Two of these run along the sides of a mobile robot's cabinet, at the foot of its welded steel frame. 200 a year. Take the middle of the part's length, on the cabinet floor, as datum.

- It is welded down on a 3 mm steel floor.
- Three steel posts, 30 mm wide and 50 mm long, stand on it and are welded to it. Their feet are 30 mm above the floor. The end posts are centred 385 mm from the datum, the third 155 mm from it.
- Cross tubes 30 mm high butt against its inner side and are welded there.
- A self-adhesive door seal, 8 mm wide, sticks along its outer side, 13 to 21 mm above the floor.
- A robot arm above loads each post with up to 1.5 kN, up or down.
- Nothing is screwed to it.

Posts whose feet stand 30 mm up, cross tubes 30 mm high and a flat side for a seal all point to a 30 × 30 mm square tube. It is S235, like everything that is welded to it.

The wall is 2 mm. Under a 50 mm post the two upright walls offer 200 mm², so 1.5 kN is only 7.5 MPa. With no thread or nut to hold, a thicker wall would bring only weight.

It is 820 mm long and so ends level with the outer edges of the end posts. The cut is square, and there are no holes. The flat outer side gives the door seal an unbroken seat.

CAD program (CadQuery, mm):

```python
"""Long sill. It runs along Y; the origin is the middle of the tube, 15 mm above the cabinet floor."""

import cadquery as cq

TUBE_W = 50
TUBE_H = 30
SILL_T = 2
POST_Y = 385
FRAME_END = POST_Y + TUBE_W / 2


def box_tube(w, h, wall, end):
    outer = cq.Workplane("XZ").rect(w, h).extrude(end, both=True).edges("|Y").fillet(1.5 * wall)
    bore = (
        cq.Workplane("XZ")
        .rect(w - 2 * wall, h - 2 * wall)
        .extrude(end, both=True)
        .edges("|Y")
        .fillet(wall / 2)
    )
    return outer.cut(bore)


def make_long_sill():
    return box_tube(TUBE_H, TUBE_H, SILL_T, FRAME_END)


result = make_long_sill()
```
